- Holds a floodlight so that it can be tilted by hand and stays where it is put.
- Lamp: 164 mm wide over two side lugs, each with an M6 thread on the tilt axis. A nylon washer, 18 mm across and 1.6 thick, lies on each lug. The lamp's face is wider than the yoke and passes ahead of the arm ends: its back comes within 10.36 mm of the tilt axis, 11° below straight ahead when the lamp is level. The lamp tilts from 30° up to 65° down.
- Outside, spring-loaded M6 bolts press the yoke onto these washers with 1,770 N a side.
- Behind: the flat end of a 32 mm round arm, 39 mm from the tilt axis, with two M5 threads 16 mm apart, on a line parallel to that axis.
- Load: the lamp slips at 7.7 N m, so no push about the tilt axis passes on more.
- Hosed down after use; crews handle it with wet gloves.
- Six a year.

A bent strip gives both arms and the back in one piece: 5052-H32, 4 mm thick and 20 wide, laser cut with two bends of 5 mm inside radius. The alloy bends at that radius without cracking.

Inside, the arms stand 167.2 mm apart. That is the lamp's 164 plus two washers, so the springs spend their force on friction and not on bending the arms in. The pivot holes are 6.6 mm, 39 from the back's outer face; two 5.5 mm holes take the M5 screws.

When the lamp is pushed, each half of the back is twisted by 3.85 N m: 3,850 / (0.29 × 20 × 4²) = 41 MPa in shear, which the alloy carries. The arm ends are fully round, and tumbling takes off the edges that hands would meet.

The arms end 48 mm from the back's outer face, with a radius of 10 mm, to clear the back of the lamp's face. Ends at 49 mm with 9 mm corners would rub on it when the lamp is tilted about 34° down: such corners reach 9 + √2 = 10.41 mm from the tilt axis, the face lies at 10.36, and the bolts have 0.3 mm of play in their holes besides. The round ends leave 10.36 - (10 - cos 76°) = 0.6 mm at the lowest tilt, or 0.3 with that play taken up, and the washers still bear on their whole face.

CAD program (CadQuery, mm):

```python
"""Lamp yoke."""

import cadquery as cq

CLEAR = {3: 3.4, 5: 5.5, 6: 6.6, 8: 9, 10: 11}  # clearance holes
LAMP_W = 200
BODY_W = 164
NYLON_T = 1.6
YOKE_W, YOKE_T, YOKE_R, YOKE_REACH, YOKE_SCREW_Y = 20, 4, 5, 39, 8
YOKE_HALF = BODY_W / 2 + NYLON_T + YOKE_T

top = YOKE_REACH + YOKE_W / 2 - 1  # clears the lamp's face, and still backs the whole washer
inner = YOKE_HALF - YOKE_T
bend = YOKE_R + YOKE_T  # where the bends end, from the outer skin

yoke = (
    cq.Workplane("YZ")
    .moveTo(-YOKE_HALF, top)
    .lineTo(-YOKE_HALF, bend)
    .tangentArcPoint((-YOKE_HALF + bend, 0), relative=False)
    .lineTo(YOKE_HALF - bend, 0)
    .tangentArcPoint((YOKE_HALF, bend), relative=False)
    .lineTo(YOKE_HALF, top)
    .lineTo(inner, top)
    .lineTo(inner, bend)
    .tangentArcPoint((inner - YOKE_R, YOKE_T), relative=False)
    .lineTo(-inner + YOKE_R, YOKE_T)
    .tangentArcPoint((-inner, bend), relative=False)
    .lineTo(-inner, top)
    .close()
    .extrude(YOKE_W / 2, both=True)
    .edges("|Y and >Z")
    .fillet(YOKE_W / 2 - 0.01)  # fully round; a fillet needs a trace of flat
)

pivot_holes = (
    cq.Workplane("XZ")
    .center(0, YOKE_REACH)
    .circle(CLEAR[6] / 2)
    .extrude(LAMP_W / 2, both=True)
)
screw_holes = (
    cq.Workplane("XY")
    .pushPoints([(0, -YOKE_SCREW_Y), (0, YOKE_SCREW_Y)])
    .circle(CLEAR[5] / 2)
    .extrude(2 * YOKE_T, both=True)
)

result = yoke.cut(pivot_holes).cut(screw_holes)
```
